- Where it goes: inside the tip of a drone's hollow arm, under the motor. It ties the arm's two side plates together and takes part of the motor's pull, up to 11.8 N with vibration.
- Datum: the motor's axis and the underside of the seat plate on which the motor stands.
- Side plates: inner faces 9.7 mm apart, 11.5 mm deep, ending 15 mm beyond the axis.
- Motor screws: two M3 on the arm's centreline, 8 mm either side of the axis, driven from below. Their heads are 1.65 mm high.
- The 4 mm end of the motor's shaft comes 0.1 mm below the seat and turns.
- Three motor leads run lengthwise through the tip. Their plugs, 4.6 mm in diameter, must pass one at a time.
- 600 a year.

The block has to fill the arm's width and yet stay hollow, and stock channel does both. A 3/8 in channel with 1/16 in walls is 9.525 mm wide. Between plates 9.7 mm apart that leaves 0.09 mm a side for epoxy. Each piece is sawn 26 mm long and drilled in a jig; no milling is needed.

The web lies up against the seat and the open side faces down, so a driver reaches the two motor screws in their 3.2 mm holes. A 6 mm hole on the axis clears the shaft.

Glue alone could peel under vibration, so a 2 mm spring pin crosses the block and both side plates, 3.5 mm below the seat. From its underside to the channel's open edge there are still 5 mm, enough for a 4.6 mm plug, and the channel is 6.35 mm wide inside.

The model, in CadQuery:

```python
"""Tip block. Its back lies on z = 0, under the motor's seat. It is open below, for two of the motor's screws, and from end to end, for the leads and their bullets."""

import cadquery as cq

M3_CLEAR = 3.2
CHANNEL, CHANNEL_WALL, CHANNEL_L, CHANNEL_EYE = 9.525, 1.587, 26, 6  # tip block: channel 3/8 x 3/8 x 1/16 in
PIN_D = 2
TIP_PIN_DOWN = 3.5
MOTOR_HOLES = ((8, 0), (-8, 0), (0, 9.5), (0, -9.5))

inside = (
    cq.Workplane("YZ")
    .center(0, -CHANNEL_WALL - CHANNEL / 2)
    .rect(CHANNEL - 2 * CHANNEL_WALL, CHANNEL)
    .extrude(CHANNEL_L / 2, both=True)
)

block = (
    cq.Workplane("YZ")
    .center(0, -CHANNEL / 2)
    .rect(CHANNEL, CHANNEL)
    .extrude(CHANNEL_L / 2, both=True)
    .cut(inside)
    .copyWorkplane(cq.Workplane("XY"))
    .pushPoints([(0, 0)])
    .hole(CHANNEL_EYE)  # for the end of the shaft
    .pushPoints(MOTOR_HOLES[:2])
    .hole(M3_CLEAR)
    .copyWorkplane(cq.Workplane("XZ", origin=(0, -CHANNEL / 2, 0)))
    .pushPoints([(0, -TIP_PIN_DOWN)])
    .hole(PIN_D)
)

result = block
```
